- Job: ties the left front post of a measuring machine's stand to its rear post, just below the granite table.
- Datum: left front post's axis; height 0 is the tie's underside, 622 mm above the floor.
- Posts: upright round steel tubes, 120 mm outside, axes 944.8 mm apart. Their tops are at height 98; the uppermost 20 mm of each is a solid plate of the same diameter, welded on before the tie.
- At the rear post a second tie, 40 mm wide, arrives at the same height, at 41.7° to this one.
- Load: the posts carry the weight. The tie resists sway from the bridge drive, at most 124 N lengthwise at height 188.
- The stand becomes one rigid, permanently joined frame, and is then coated and baked.
- Indoor workshop. 150 a year.

The load is small, so the tie is chosen for stiffness and for a long joint at each post. A rectangular steel tube, 40 x 80 x 3 mm, stands on edge. The sway force is held at the floor, 810 mm below it, which gives 100 N·m for all the frame's joints to share. Even if one end of this tie took it all, with a section modulus of about 13,500 mm³ that is about 7.4 MPa.

The width is limited at the rear post. Two 40 mm tubes that meet at 41.7° on a 120 mm post pass each other with about 3 mm to spare, which leaves room for little more width.

S235 tube is sawn and welds readily. Both ends are coped to a 120.2 mm round, so they sit close to the posts along the whole 80 mm height. The weld under each post's top plate runs round at height 78, behind the tie's upper wall, so it is ground flush there first. Welding closes the tube, so a 5 mm hole in the underside at mid-length lets hot air out while the coating bakes.

CAD program (build123d, mm):

```python
"""Upper left diagonal."""

from functools import cache
from math import hypot, sqrt
from build123d import *

POST_X, POST_Y, REAR_POST_Y = 336, 157, 1040
POST_D = 120
DIAGONAL = hypot(POST_X, REAR_POST_Y - POST_Y)
TUBE_W = 40
TUBE_WALL = 3
UPPER_H = 80
BOX_AT = (580, 480)
HANGER_X = 155
RIVET_NUT_D = 7
LEAD_IN = 0.4
X, Y, Z = Vector(1, 0, 0), Vector(0, 1, 0), Vector(0, 0, 1)
BOTH = (-1, 1)


def frame(at, x, z):
    return Plane(Vector(at), x_dir=x, z_dir=z).location


def facing(at, way):
    """A place whose z points that way."""
    way = Vector(way).normalized()
    return frame(at, (X if abs(way.X) < 0.9 else Y).project_to_plane(Plane(origin=(0, 0, 0), z_dir=way)), way)


def rod(at, way, d, length, mode=Mode.ADD):
    with Locations(facing(at, way)):
        Cylinder(d / 2, length, align=(Align.CENTER, Align.CENTER, Align.MIN), mode=mode)


def outline(points):
    """A face through corners (u, v) or (u, v, radius)."""
    face = Face(Wire.make_polygon([Vector(*p[:2]) for p in points]))
    for p in points:
        if len(p) > 2:
            face = face.fillet_2d(p[2], [face.vertices().sort_by_distance(Vector(*p[:2]))[0]])
    return face if face.normal_at().Z > 0 else -face


def oblong(u0, u1, v0, v1, r=0):
    return outline([(u, v, r) if r else (u, v) for u, v in ((u0, v0), (u1, v0), (u1, v1), (u0, v1))])


def prism(face, axis, start, end, mode=Mode.ADD):
    """Extrudes a face along x (drawn in y, z), y (drawn in x, z) or z."""
    plane = {"x": Plane.YZ.offset(start), "y": Plane.XZ.offset(-start), "z": Plane.XY.offset(start)}[axis]
    extrude(face.face().moved(plane.location), amount=end - start, dir={"x": X, "y": Y, "z": Z}[axis], mode=mode)


def drill(p, spots, way, d, depth, blind=False, pitch=0, ream=False, flat=False, run_out=1.0):
    """Holes from these spots inward. A blind one ends in the drill's point, under a thread after 3.5 pitches of core hole. The piece keeps their list."""
    if not hasattr(p, "holes"):
        p.blank, p.holes = p.part, []
    core = round(d - pitch + 0.001, 1) if pitch else round(d - 0.2, 1) if ream else d
    deep = depth + (3.5 * pitch + run_out * ream) * blind
    steps = ([(d / 2 + LEAD_IN, 0), (d / 2, LEAD_IN)] if ream else [(d / 2, 0)]) + [(d / 2, depth)] + ([(core / 2, depth), (core / 2, deep)] if deep > depth else [])
    tool = Solid.revolve(outline([(0, 0), *steps, (0, deep + 0.3 * core * (blind and not flat))]).moved(Plane.XZ.location), 360, Axis.Z)
    add([tool.moved(facing(at, way)) for at in spots], mode=Mode.SUBTRACT)
    p.holes += [dict(at=Vector(at), way=Vector(way).normalized(), d=d, depth=depth, core=core, deep=deep, blind=blind, pitch=pitch, ream=ream, flat=flat) for at in spots]


def finished(p):
    part = p.part
    part.blank, part.holes, part.studs, part.folds = getattr(p, "blank", part), getattr(p, "holes", []), getattr(p, "studs", []), getattr(p, "folds", None)
    return part


def coped_tube(p, span, height, both=True):
    """A tube along x, from one post's middle to the next, cut to their round."""
    start = sqrt((POST_D / 2) ** 2 - (TUBE_W / 2) ** 2) + 0.5
    prism(oblong(-TUBE_W / 2, TUBE_W / 2, 0, height, 4), "x", start, span - start * both)
    prism(oblong(TUBE_WALL - TUBE_W / 2, TUBE_W / 2 - TUBE_WALL, TUBE_WALL, height - TUBE_WALL, 1), "x", 0, span, Mode.SUBTRACT)
    for x in (0, span)[: 1 + both]:
        rod((x, 0, 0), Z, POST_D + 0.2, height, Mode.SUBTRACT)
    drill(p, [(span / 2, 0, 0)], Z, 5, TUBE_WALL)  # vent


@cache
def make_diagonal(height, screw_z=None):
    with BuildPart() as p:
        coped_tube(p, DIAGONAL, height)
        if screw_z:
            drill(p, [(BOX_AT[0] + s * HANGER_X, -TUBE_W / 2, screw_z) for s in BOTH], Y, RIVET_NUT_D, TUBE_WALL)  # for rivet nuts
    return finished(p)


result = make_diagonal(UPPER_H)
```
